A level rib, 915 mm above the floor, ties two upright guide posts to the walls of a welding positioner's column. It also carries the control cabinet.

Coordinates: x from the column's centre, y from its front face.

- Posts: x = ±310 to ±462, rear faces at y = 161.4.
- Side walls: inner faces at x = ±462.1. The back wall's inner face is at y = 771.6 at the rib's upper side.
- Each post passes on up to 32 kN, fore and aft.
- Cabinet: about 25 kg, on two M8 screws at x = ±235, y = 675.
- A cable bundle goes up on each side near x = ±385, y = 620, through a rubber grommet for a 64 mm hole.
- Moving machinery and hanging cables need |x| < 300, y < 550 free.

Make 20 a year.

The free space in the middle and the three walls around it lead to a U. I laser-cut it from 7.94 mm S355, so that outline and cable holes come in one operation.

Each leg is 142 mm wide, from 10 mm outside the post's inner face to the side wall. At the cable hole, counting only the leg's own width, 32,000 / ((142 − 64) × 7.94) = 52 MPa. The side wall relieves it further.

The rear band is 200 mm deep. It holds the cabinet's two tapped M8 holes and both 64 mm grommet holes. The inner corners have a 50 mm radius, which spreads the load where leg meets band and still leaves the machinery's space free.

The part in build123d (millimetres):

```python
"""Cabinet rib."""

from functools import cache
from math import atan, cos, tan
from build123d import *

T5 = 4.76
T8 = 7.94
T25 = 25.4


def mirrored(*points):
    return [(side * x, y) for x, y in points for side in ((-1, 1) if x else (1,))]


def around(centre, points):
    return [(centre[0] + x, centre[1] + y) for x, y in points]


HALF, TOP, DEPTH_FOOT, DEPTH_TOP = 470, 3120, 830, 645
INNER = HALF - T8
LEAN = atan((DEPTH_FOOT - DEPTH_TOP) / (TOP - T25))
POST_W = 152.4
POST_D = 76.2
POST_L = 2190
RIB_Z = (205, 915, 1660, 205 + T8 + POST_L)
POST_IN = INNER - POST_W
BLOCK_H = 48
PLATE_BACK = -6
PAD_T = 31.75
POCKET_DEPTH = 4
PAD_BACK = PLATE_BACK + PAD_T
RAIL_BASE = PAD_BACK - POCKET_DEPTH + BLOCK_H
RAIL_BAR = (69.85, 25.4)
RAIL_STOCK = 5
SHOULDER_H = 5
RAIL_PAD_T = RAIL_BAR[1] - RAIL_STOCK - SHOULDER_H
POST_FRONT = RAIL_BASE + RAIL_PAD_T
POST_BACK = POST_FRONT + POST_D
CABINET_Y = 555
CABINET_FEET = mirrored((235, 120))
GROMMET_HOLE = 64
RIB_WAYS = mirrored((385, 620))


def drill(points, d, z=0, depth=None, plane=Plane.XY):
    """Plain holes; those at a screw's own diameter are tapped."""
    with Locations(*[plane.location * Pos(x, y, z) for x, y in points]):
        Hole(d / 2, depth)


def outline(*points, plane=Plane.XY):
    """A polygon; a third number at a corner is its radius."""
    with BuildSketch(plane) as sketch:
        Polygon(*[p[:2] for p in points], align=None)
        for x, y, r in (p for p in points if len(p) == 3):
            fillet(sketch.vertices().sort_by_distance((x, y, 0))[0], r)
    face = sketch.sketch.face()
    return face if face.normal_at().dot(plane.z_dir) > 0 else -face


def symmetric(*right):
    """The corners of a right half, and their mirror image."""
    return [*right, *[(-p[0], *p[1:]) for p in reversed(right)]]


def back_y(z):
    """The inner face of the leaning back wall."""
    return DEPTH_FOOT - (z - T25) * tan(LEAN) - T5 / cos(LEAN)


def rib_outline(z, band, ears=False):
    """A U that ties the posts, the side walls and the back wall."""
    rear = back_y(z + T8)
    front = [(200, POST_BACK), (200, POST_FRONT), (INNER, POST_FRONT)] if ears else [(INNER, POST_BACK)]
    return outline(*symmetric((POST_IN + 10, rear - band, 50), (POST_IN + 10, POST_BACK), *front, (INNER, rear)))


@cache
def make_cabinet_rib():
    with BuildPart() as part:
        extrude(rib_outline(RIB_Z[1], 200), T8)
        drill(around((0, CABINET_Y), CABINET_FEET), 8)
        drill(RIB_WAYS, GROMMET_HOLE)
    return part.part


result = make_cabinet_rib()
```
